Two lead-acid batteries stand side by side in a serving robot and need holding down. Each is 77 mm wide, 181 deep, 167 high and weighs 6 kg. Origin: midway between them, on the sheet they stand on; y points to the terminals.

Four M5 studs rise from the sheet at x = ±95, y = 18 and 42. The terminals' recesses start at y = 67.5, and no metal may come near them. Foam goes between: 5 mm on the lids and 3 mm at the outer sides, each squeezed by 30%. Pillars limit the width to 112 mm either side.

A fuse holder, 44 x 16 mm with M3 ears 54 mm apart, sits on top at y = 30. Its fixings must not stick out toward the lids.

A knock on the robot's side pushes the pair sideways with 15 N. Technicians remove this part at every battery change. 120 a year.

A single bent strip can bridge both batteries and stand on its own feet. I laser-cut it from 1.52 mm mild steel, bend it four times and powder-coat it, which also puts a skin between steel and battery.

Inside, it is 158.2 mm wide and 170.5 mm high. That leaves 2.1 mm at each side and 3.5 mm above the lids, exactly the squeezed foam. The foam, not the steel, takes up differences between battery cases.

The strip is 44 mm wide and centred on the studs, so its edge stays 15.5 mm from the terminal recesses. The feet reach 104 mm from the middle, 8 mm short of the pillars, with four 5.5 mm holes. Even if one leg took the 15 N alone at half height, it would see 1,275 / 17 = 75 MPa.

Two 3 mm holes on top take pressed-in studs for the fuse holder. Their heads lie flush underneath.

CAD program (FreeCAD, mm):

```python
"""Battery strap. The origin is midway between the four studs, under the feet: x = 0, y = 30, z = 0 in the brief."""

import FreeCAD as App
import Part
from FreeCAD import Vector

SIDES = (1, -1)  # left, right
CLEAR = {3: 3.4, 4: 4.5, 5: 5.5, 6: 6.6, 8: 9}
DECK = 3.04
THIN_SHEET = 1.52
FOAM_LEFT = 0.7  # foam is squeezed by 30%
DECK_Z = 140
DECK_TOP = DECK_Z + DECK
BATTERY = (77, 181, 167)
STRAP_W = 44
STRAP_L = 208
STRAP_STUDS = (190, 24)
THIN_BEND = 2
PAD_T = 5
LINER_T = 3
BATTERY_PLAY = FOAM_LEFT * LINER_T
BATTERY_Z = DECK_TOP + THIN_SHEET
STRAP_Z = BATTERY_Z + BATTERY[2] + FOAM_LEFT * PAD_T
FUSE_HOLDER = (44, 16, 20)


def ears(size, at):
    """The two screws of a boxed module."""
    return [(at[0] + s * (size[0] / 2 + 5), at[1]) for s in SIDES]


def bend_edges(shape, length, levels):
    """Edges across the strap at these heights, without those at the tips of the feet."""
    edges = []
    for e in shape.Edges:
        c = e.CenterOfMass
        if abs(c.y) < 0.01 and abs(c.x) < length / 2 - 0.1 and e.Length > 1:
            if all(abs(v.Z - c.z) < 0.01 and abs(v.X - c.x) < 0.01 for v in e.Vertexes):
                if any(abs(c.z - z) < 0.01 for z in levels):
                    edges.append(e)
    return edges


def hat(gap, height, length, width, thickness, radius):
    """A strap that stands on two feet, with that much room under it."""
    inner, outer = gap / 2, gap / 2 + thickness
    top = height + thickness
    points = [
        (-length / 2, 0), (-inner, 0), (-inner, height), (inner, height), (inner, 0), (length / 2, 0),
        (length / 2, thickness), (outer, thickness), (outer, top), (-outer, top), (-outer, thickness), (-length / 2, thickness),
    ]
    outline = Part.makePolygon([Vector(x, -width / 2, z) for x, z in points + points[:1]])
    strap = Part.Face(outline).extrude(Vector(0, width, 0))
    # inside, then outside of the bends
    strap = strap.makeFillet(radius, bend_edges(strap, length, (thickness, height)))
    strap = strap.makeFillet(radius + thickness, bend_edges(strap, length, (0, top)))
    corners = [
        e for e in strap.Edges
        if abs(e.CenterOfMass.x) > length / 2 - 0.1 and abs(e.CenterOfMass.y) > width / 2 - 0.1
    ]
    return strap.makeFillet(4, corners)


strap = hat(2 * (BATTERY[0] + BATTERY_PLAY), STRAP_Z - BATTERY_Z, STRAP_L, STRAP_W, THIN_SHEET, THIN_BEND)
drill = STRAP_Z - BATTERY_Z + THIN_SHEET + 2
holes = [
    Part.makeCylinder(CLEAR[5] / 2, drill, Vector(sx * STRAP_STUDS[0] / 2, sy * STRAP_STUDS[1] / 2, -1))
    for sx in SIDES
    for sy in SIDES
]
for x, y in ears(FUSE_HOLDER, (0, 0)):
    holes.append(Part.makeCylinder(3 / 2, drill, Vector(x, y, -1)))  # flush studs: nothing stands out toward the batteries

result = strap.cut(holes)
Part.show(result)
```
